- Purpose: keeps a lifting suit's frame off the wearer's upper back.
- Heights are from the hip axis, widths from the middle line.
- Behind it: two upright 16 mm square tubes, centred 18 mm to each side.
- Above: a metal yoke on the tubes' front, with its lower edge at 409 mm.
- Below: the belt's padding, up to 200 mm. The small of the back must stay free of pressure.
- In front: two shoulder pads, sewn on from 380 mm up, between 18 and 68 mm to each side.
- Load: when the wearer bends, the suit's weight, about 80 N. The lifting force itself goes into the pelvis.
- Worn for whole shifts over work clothes; washed often, so it comes off without tools.
- One per suit, 150 a year.

The pad is cut flat from 12 mm cloth-faced foam. The cloth gives the shoulder pads' stitches something to hold in, and hook-and-loop tape on the two tubes lets the pad peel off for washing.

It runs from 205 to 406 mm above the hip axis. That leaves 5 mm over the belt's padding, so the two don't stack up into a ridge, and 3 mm under the yoke. The shoulder pads overlap its top by 26 mm, room for the seam.

The width is 172 mm at the foot and 152 mm at the top. Both are far wider than the tubes, whose outer sides are 52 mm apart, so the tubes stay covered when the wearer twists. Nothing backs the foam beyond them, so it is the foam's thickness and firmness, not its width, that keep the wearer from feeling their edges. Over the tubes' faces, 2 × 16 × 201 mm, the 80 N makes about 0.012 MPa. That would press soft upholstery foam down to about a third of its thickness, so the foam must be a firm closed-cell one, such as polyethylene of 30 to 45 kg/m³. This takes about 0.04 MPa to give by a quarter, so at least 9 of the 12 mm stay between tubes and back. The corners have a radius of 25 mm, so that they don't dig in or curl.

The model, in build123d:

```python
"""Back pad."""

from build123d import *

BACK_PAD_T = 12
BACK_PAD_SPAN = (205, 406)


def rounded(points):
    """The face inside corners (x, y, radius)."""
    with BuildSketch() as sketch:
        Polygon(*(p[:2] for p in points), align=None)
        for x, y, radius in (p for p in points if len(p) > 2):
            fillet(sketch.vertices().sort_by_distance((x, y, 0))[0], radius)
    return sketch.sketch


with BuildPart() as part:
    foot, top = BACK_PAD_SPAN
    extrude(rounded([(-86, foot, 25), (86, foot, 25), (76, top, 25), (-76, top, 25)]), BACK_PAD_T, dir=(0, 0, 1))

result = part.part
```
